Each brush of a small DC motor is a carbon lever, 3 mm thick with a 1.02 mm bore, that swings on a pin standing in the plastic end cap. Heights count from the top of the cap's post, which is 2.8 mm across with 4.2 mm of plastic below: a torsion spring of 1.6 mm inside diameter takes the first 1.25 mm, the lever's underside runs at 1.5 mm, an E-clip DIN 6799 size 0.8 holds the lever down with 0.1 mm of play, and the rotor sweeps past at 5.8 mm. Side load stays under 0.5 N, but the lever must not tilt or rattle amid carbon dust, and 60,000 pins are needed a year.

The load is tiny; the fit decides. Stainless 304 wire is headed, its grooves are rolled, and only the journal is ground, to 1.0 mm. In the 1.02 mm bore that lets a 3 mm lever tilt by about 0.02/3, or 0.4°.

Below the journal the pin is 1.4 mm across. This guides the spring with 0.1 mm a side, and its shoulder at 1.5 mm carries the lever, so the lever never rests on the coils.

The foot goes 3 mm into the plastic. A waist of 1.15 mm diameter and 0.6 mm length fills with plastic and stops the pin from pulling out.

The clip's groove is 0.8 mm across and 0.25 mm wide and starts at 4.6 mm: shoulder, lever and play. A further 0.5 mm of tip backs the clip, pointed for the lever's bore. The pin ends at 5.35 mm, 0.45 mm short of the rotor.

The part in FreeCAD (millimetres):

```python
"""Pivot pin. Origin in the top of the cap's post."""

import FreeCAD as App
import Part
from FreeCAD import Vector

BODY_L = 36
POST_TOP = 4.2
PIN_D = 1  # ground, h6
ARBOR_D = 1.4  # guides the spring; the brush stands on its shoulder
ARBOR_L = 1.5
PIN_FOOT_L = 3  # moulded into the cap
PIN_WAIST = (1.15, 0.6)  # diameter and length of the groove in the foot, which the plastic fills
PIN_TIP_L = 0.5
PIN_POINT = 0.15
CLIP_GROOVE = (0.8, 0.25)  # for an E-clip DIN 6799, size 0.8
BRUSH_T = 3
BRUSH_PLAY = 0.1
SPRING_Z = -BODY_L + POST_TOP
BRUSH_Z = SPRING_Z + ARBOR_L
CLIP_Z = BRUSH_Z + BRUSH_T + BRUSH_PLAY

groove = CLIP_Z - SPRING_Z
pin = Part.makeCylinder(ARBOR_D / 2, PIN_FOOT_L + ARBOR_L, Vector(0, 0, -PIN_FOOT_L))
pin = pin.fuse(Part.makeCylinder(PIN_D / 2, groove + CLIP_GROOVE[1] + PIN_TIP_L)).removeSplitter()
pin = pin.makeChamfer(PIN_POINT, [e for e in pin.Edges if e.CenterOfMass.z > groove])
for (root, length), z in ((PIN_WAIST, -(PIN_FOOT_L + PIN_WAIST[1]) / 2), (CLIP_GROOVE, groove)):
    base = Vector(0, 0, z)
    ring = Part.makeCylinder(ARBOR_D, length, base).cut(Part.makeCylinder(root / 2, length, base))
    pin = pin.cut(ring)

result = pin
Part.show(result)
```
